Round the wafer in a silicon etcher lies a ring. It shields the metal electrode from SF6, C4F8 and oxygen plasma, and centres the wafer as lifting pins lower it. It must lift out for cleaning.

Heights count from the electrode's shoulder, diameters from its axis:
- Shoulder 216 mm across; outside it an earthed sleeve of 220 to 226 mm, its top at −1.
- Electrode spigot 146 mm across, up to +6.
- On it a ceramic chuck 146 mm across, its face at +12, with a flat 67 mm from the axis.
- Wafer 150 mm across, 0.675 thick, with a 57.5 mm long flat 69.3 mm from the axis.
- The wafer arrives up to 1.5 mm off centre and must end within 0.8 mm.
- The wafer must rest on the chuck alone.

Quantity: 40 a year.

Fluorine plasma and RF bias call for an insulator that hardly erodes: alumina. For 40 rings a year I wouldn't pay for a press tool, so each is diamond-ground from a fired blank, with both faces flat.

The ring is 226 mm outside and covers shoulder and sleeve. Its lower bore of 146.3 mm fits the spigot and centres it; above that it opens to 147 mm, clear of the chuck. It needs no fastening, as its own weight keeps it down.

For the wafer there is a recess 151 mm across, which leaves 0.5 mm all round, or 0.65 mm with the play on the spigot. A 45° cone widens it to 154 mm at the top, so a wafer 1.85 mm off is still caught. The seat lies at 11.8, 0.2 mm under the wafer.

The chuck's flat would bare a segment of electrode. A land 65.5 mm wide fills it, up to 67.5 mm from the axis and under the wafer's edge.

CAD program (FreeCAD, mm):

```python
"""Edge ring."""

import FreeCAD as App
import Part
from FreeCAD import Vector

WAFER_D = 150
WAFER_FLAT = 57.5
WAFER_POCKET = WAFER_D + 1
PLATEN_D = 220
SHIELD_D = PLATEN_D + 6
ELECTRODE_STEP = 154
ELECTRODE_TOP = 160
CHUCK_D = WAFER_D - 4
CHUCK_TOP = 166
CHUCK_FLAT, RING_LEAD_IN = 67, 1.5  # the wafer's flat overhangs the chuck's; the edge ring centres a wafer that is up to 1.85 off


def ring(inside, outside, z):
    low, high = z
    base = Vector(0, 0, low)
    return Part.makeCylinder(outside / 2, high - low, base).cut(Part.makeCylinder(inside / 2, high - low, base))


spigot, seat = ELECTRODE_TOP - ELECTRODE_STEP + 0.5, CHUCK_TOP - ELECTRODE_STEP - 0.2
r, top = WAFER_POCKET / 2, seat + 0.2 + RING_LEAD_IN

edge_ring = ring(CHUCK_D + 1, SHIELD_D, (0, top))
edge_ring = edge_ring.fuse(ring(CHUCK_D + 0.3, SHIELD_D, (0, spigot)))  # centred on the electrode

# covers the electrode under the wafer's flat
half = WAFER_FLAT / 2 + 4
cover = Part.makeBox(2 * half, r - (CHUCK_FLAT + 0.5), seat - spigot, Vector(-half, CHUCK_FLAT + 0.5, spigot))
edge_ring = edge_ring.fuse(cover).removeSplitter()

pocket = Part.makeCylinder(r, top - seat, Vector(0, 0, seat))
lead_in = Part.makeCone(r, r + RING_LEAD_IN, RING_LEAD_IN, Vector(0, 0, top - RING_LEAD_IN))
edge_ring = edge_ring.cut(pocket).cut(lead_in).removeSplitter()

result = edge_ring
Part.show(result)
```
